The roof of a quadcopter's body, on which the battery is strapped. Datum: the aircraft's vertical axis at the plate's underside, x left, y rearward.

- Eight posts, tapped M3, at (±14.8, −92), (±12.7, −51.5), (±17.3, 52) and (±12.5, 109.5).
- Two upright camera plates end in tabs 8 mm long, 2.5 mm thick and 2.8 mm high, centred at (±10.75, −80).
- The camera pivots at y = −83, 15 mm below the underside. Its 16.5 mm barrel reaches 17.4 mm forward, and must tilt 40 degrees up but no further.
- At the plate's own level, a tail housing begins at y = 117.5.
- The battery lies from y = −47.5 to 92.5 and presses with 34 N in hard manoeuvres, on rubber strips at both sides of the middle.
- Light; outdoors. 1,000 a year.

The longest span under the battery is 103.5 mm, between the second and third pairs of posts. Taking all 34 N at its middle gives 34 × 103.5 / 4 = 880 N mm. A 3 mm plate of 6061-T6, about 35 mm wide, sees at most 30 MPa even where it is pocketed, far below its 275 MPa yield.

It is routed and anodised. Two pockets 1.2 mm deep run down the middle, between the rubber strips, and save about 4 g. Two long openings lighten the rear, and two small slots take cable ties.

The front has a notch back to y = −88. At 40 degrees the camera's barrel touches exactly there, so the notch is also the stop. The tab slots are 2.7 mm wide with round ends, and long enough for the tabs' square corners. The outline swells round the third pair of posts, which stand widest, and ends at y = 114.5, before the tail.

The model, in FreeCAD:

```python
"""Top plate."""

import math
import FreeCAD as App
import Part
from FreeCAD import Vector

PLATE_T = 3
M3_CLEAR = 3.2
CORNER_R = 1.5
POSTS = [(14.8, -92), (12.7, -51.5), (17.3, 52), (12.5, 109.5)]
TOP_OUTLINE = [(6, -88), (10, -97.5), (19, -97.5, 4), (19, -48, 8), (17.5, -40, 8), (17.5, -15), (19.5, -12), (19.5, 21), (17.5, 24), (17.5, 45, 3), (21.3, 49.5, 3), (21.3, 54.5, 3),
               (17.5, 59, 3), (16, 104, 8), (17, 114.5, 4), (9.5, 114.5), (7.5, 112)]
TOP_POCKETS = [[(0, -49), (9.5, -38), (9.5, -5), (0, 6)], [(0, 12), (7, 21), (7, 39), (0, 48.5)]]
POCKET_DEPTH, POCKET_BEVEL = 1.2, 0.8
TOP_SLOT = [(3, 55.5, 1.3), (5.5, 55.5, 1.3), (11, 66, 3), (10.5, 93, 3), (5.5, 99, 1.3), (3, 99, 1.3)]
TIE_HOLE, TIE_HOLE_SIZE = (7, 7.5), (6, 2.6)
CAMERA_Y = -83
CAMERA_W = 19
CHEEK_T = 2.5
CHEEK_X = (CAMERA_W + CHEEK_T) / 2
TAB_AT = 3
TAB_L = 8
TAB_PLAY = 0.2


def flipped(corners, x=-1):
    return [(x * c[0], *c[1:]) for c in corners]


def both_sides(half):
    """A whole outline from its half on +x."""
    return half + flipped([c for c in reversed(half) if c[0]])


def outline(corners, radius=CORNER_R):
    """A polygon with round corners; a corner's third number is its own radius."""
    if sum(a[0] * b[1] - a[1] * b[0] for a, b in zip(corners, corners[1:] + corners[:1])) < 0:
        corners = corners[::-1]
    points = [Vector(c[0], c[1], 0) for c in corners]
    arcs = []
    for k, (x, y, *own) in enumerate(corners):
        size = own[0] if own else radius
        corner = points[k]
        back = (points[k - 1] - corner).normalize()
        ahead = (points[(k + 1) % len(points)] - corner).normalize()
        half_angle = back.getAngle(ahead) / 2
        reach = size / math.tan(half_angle)
        middle = (back + ahead).normalize() * (size / math.sin(half_angle) - size)
        arcs.append((corner + back * reach, corner + middle, corner + ahead * reach))
    edges = []
    for k, arc in enumerate(arcs):
        edges.append(Part.LineSegment(arcs[k - 1][2], arc[0]).toShape())
        edges.append(Part.Arc(*arc).toShape())
    return Part.Face(Part.Wire(edges))


def slot(x, y, length, width):
    """A slot along y with round ends, through the plate."""
    r = width / 2
    h = length / 2 - r
    a, b = Vector(x + r, y - h, 0), Vector(x + r, y + h, 0)
    c, d = Vector(x - r, y + h, 0), Vector(x - r, y - h, 0)
    edges = [
        Part.LineSegment(a, b).toShape(),
        Part.Arc(b, Vector(x, y + h + r, 0), c).toShape(),
        Part.LineSegment(c, d).toShape(),
        Part.Arc(d, Vector(x, y - h - r, 0), a).toShape(),
    ]
    return Part.Face(Part.Wire(edges)).extrude(Vector(0, 0, PLATE_T))


POST_HOLES = both_sides(POSTS)
TAB_SLOTS = [(side * CHEEK_X, CAMERA_Y + TAB_AT) for side in (1, -1)]
TAB_SLOT_W = CHEEK_T + TAB_PLAY
TAB_SLOT_SIZE = (TAB_L + TAB_PLAY + TAB_SLOT_W - math.sqrt(TAB_SLOT_W ** 2 - CHEEK_T ** 2), TAB_SLOT_W)  # the tab's corners meet the round ends


def pocket_outline(half):
    return outline(both_sides(half), 2.5)


plate = outline(both_sides(TOP_OUTLINE), CORNER_R).extrude(Vector(0, 0, PLATE_T))
for half in TOP_POCKETS:
    floor = pocket_outline(half).makeOffset2D(-POCKET_BEVEL)
    floor.translate(Vector(0, 0, PLATE_T - POCKET_DEPTH))
    plate = plate.cut(floor.extrude(Vector(0, 0, POCKET_DEPTH)))

top = max(plate.Faces, key=lambda face: face.CenterOfMass.z)
rims = [edge for wire in top.Wires if not wire.isSame(top.OuterWire) for edge in wire.Edges]
plate = plate.makeChamfer(POCKET_BEVEL, rims)

cuts = [outline(flipped(TOP_SLOT, x)).extrude(Vector(0, 0, PLATE_T)) for x in (1, -1)]
cuts += [slot(x, y, *TAB_SLOT_SIZE) for x, y in TAB_SLOTS]
cuts += [slot(x, y, *TIE_HOLE_SIZE) for x, y in both_sides([TIE_HOLE])]
cuts += [Part.makeCylinder(M3_CLEAR / 2, PLATE_T, Vector(x, y, 0)) for x, y in POST_HOLES]
plate = plate.cut(cuts)

result = plate
Part.show(result)
```
